This connector joins a prosthetic foot to the shin tube, and its strain tells the knee's controller how the leg is loaded.

Heights are from the centre of the foot's dome.

- Below: a standard four-sided pyramid on a dome of 25 mm radius. Its faces lean 14° and widen upward to 16.5 mm across at the top, 33.5 mm up; its corners are rounded to a 20.4 mm circle. Four M8 × 14 set screws press square on them, 28 mm up, drawing the connector down and setting a tilt of at least 6° any way.
- Above: an aluminium tube, 34 mm outside, bored to 29.5 mm for 45 mm. It is never taken off.
- Inside: a bonded ring of strain gauges for a 28 mm bore, 8 mm long. Its cable leaves up the tube.
- Loads: 1,230 N with 150 N m of bending at each step, twice that once; 62 N m of twist.
- Sweat and rain; 3,000 a year.

The set screws dig at hard faces and all the load passes through, so I choose 420 stainless, hardened to 40 HRC. It is turned; the slanted M8 holes are tapped in a jig before hardening.

A hollow seat of 25 mm radius rides on the dome. The 28 mm bore above it clears the pyramid's corners at 6° of tilt. Above the 43 mm collar for the screws, the outside narrows to a 32.5 mm neck with a 2.25 mm wall. There 150 N m gives 99 MPa outside and 85 MPa in the bore, or about 430 microstrain: enough for the gauges.

The tube is heated and shrunk onto a 44 mm spigot, ground to 29.57 mm. The 0.07 mm of interference grips with about 17 MPa, good for some 140 N m of twist. At the doubled bending load the grip may start to lift at the ends, which must be tested. The spigot's 25 mm bore passes the cable and leaves 120 MPa of bending stress at its root, safe when doubled.

CAD program (build123d, mm):

```python
"""Pylon receiver."""

import math
from collections import namedtuple
from build123d import *

PITCH = {2: 0.4, 2.5: 0.45, 3: 0.5, 4: 0.7, 5: 0.8, 6: 1, 8: 1.25, 10: 1.5}
DRILL_POINT = 140
Drilling = namedtuple("Drilling", "at way d depth kind sink pitch", defaults=("drill", 0, 0))
Turned = namedtuple("Turned", "outside inside", defaults=((),))


def sin(degrees):
    return math.sin(math.radians(degrees))


def cos(degrees):
    return math.cos(math.radians(degrees))


def tan(degrees):
    return math.tan(math.radians(degrees))


DOME_R = 25
DOME_LAND = 21.5
PYRAMID = 16.5
PYRAMID_H = 12
PYRAMID_ANGLE = 14
GRIP_Z, SET_SCREW = 28, 14
GRIP_R = PYRAMID / 2 - (DOME_LAND + PYRAMID_H - GRIP_Z) * tan(PYRAMID_ANGLE)
GRIPS = [(Vector(GRIP_R * cos(a), GRIP_R * sin(a), GRIP_Z), Vector(cos(a), sin(a), -tan(PYRAMID_ANGLE)).normalized()) for a in (0, 90, 180, 270)]
RECEIVER_HOLES = [Drilling(tuple(tip + out * (SET_SCREW + 2)), tuple(-out), 8, 13, "tap") for tip, out in GRIPS]
RECEIVER_BORE, SKIRT_Z = 28, 18
RECEIVER_SKIRT = [(39, SKIRT_Z), (43, 28), (43, 30), (38, 33)]
RECEIVER_SEAT = [(2 * math.sqrt(DOME_R ** 2 - SKIRT_Z ** 2), SKIRT_Z), (RECEIVER_BORE, math.sqrt(DOME_R ** 2 - (RECEIVER_BORE / 2) ** 2), DOME_R)]
TUBE_SEAT = 51
SPIGOT_D, SPIGOT_L, SPIGOT_BORE, SHRINK = 29.5, 44, 25, 0.07
SPIGOT_TOP, GAUGE_NECK = TUBE_SEAT + SPIGOT_L, 32.5  # all the load passes the neck under the tube
PYLON_RECEIVER = Turned([*RECEIVER_SKIRT, (GAUGE_NECK, 36), (GAUGE_NECK, TUBE_SEAT), (SPIGOT_D + SHRINK, TUBE_SEAT), (SPIGOT_D + SHRINK, SPIGOT_TOP - 2), (28.5, SPIGOT_TOP)],
                        [*RECEIVER_SEAT, (RECEIVER_BORE, TUBE_SEAT - 5), (SPIGOT_BORE, TUBE_SEAT - 2), (SPIGOT_BORE, TUBE_SEAT + 10), (26.5, SPIGOT_TOP)])


def aim(at, way):
    return Location(Plane(origin=at, z_dir=way))


def figure(plane, points, radius=0):
    with BuildSketch(plane) as sketch:
        with BuildLine():
            Polyline(*points, close=True)
        make_face()
        if radius:
            fillet(sketch.vertices(), radius)
    return sketch.sketch


def pitch_of(hole):
    return hole.pitch or PITCH[hole.d]


def drill(*holes):
    for h in holes:
        r, point = h.d / 2, 1 / tan(DRILL_POINT / 2)
        mouth = [(h.sink / 2, 0)] if h.kind == "lead" else [(h.sink / 2, 0), (r, h.sink / 2 - r)] if h.sink else [(r, 0)]
        if h.kind == "tap":
            core, deep = r - pitch_of(h) / 2, h.depth + 2 * pitch_of(h)
            end = [(core, h.depth), (core, deep), (0, deep + core * point * (h.d < 10))]
        else:
            end = {"drill": [(0, h.depth + r * point)], "ream": [(r - 0.1, h.depth), (r - 0.1, h.depth + 0.5), (0, h.depth + 0.5)]}.get(h.kind, [(0, h.depth)])
        cutter = revolve(figure(Plane.XZ, [(0, 0), *mouth, (r, h.depth), *end]), Axis.Z, mode=Mode.PRIVATE)
        add(aim(h.at, h.way) * cutter, mode=Mode.SUBTRACT)


def turn(shape):
    inside = shape.inside or [(0, shape.outside[0][1]), (0, shape.outside[-1][1])]
    with BuildSketch(Plane.XZ) as half:
        with BuildLine():
            for run in (shape.outside, inside):
                for a, b in zip(run, run[1:]):
                    ends = (a[0] / 2, a[1]), (b[0] / 2, b[1])
                    RadiusArc(*ends, -b[2]) if len(b) > 2 else Line(*ends)
            for out, bore in ((shape.outside[0], inside[0]), (shape.outside[-1], inside[-1])):
                Polyline(*dict.fromkeys([(out[0] / 2, out[1]), (bore[0] / 2, out[1]), (bore[0] / 2, bore[1])]))
        make_face()
    revolve(half.sketch, Axis.Z)


def turned(shape, *holes):
    with BuildPart() as piece:
        turn(shape)
        drill(*holes)
    return piece.part


result = turned(PYLON_RECEIVER, *RECEIVER_HOLES)
```
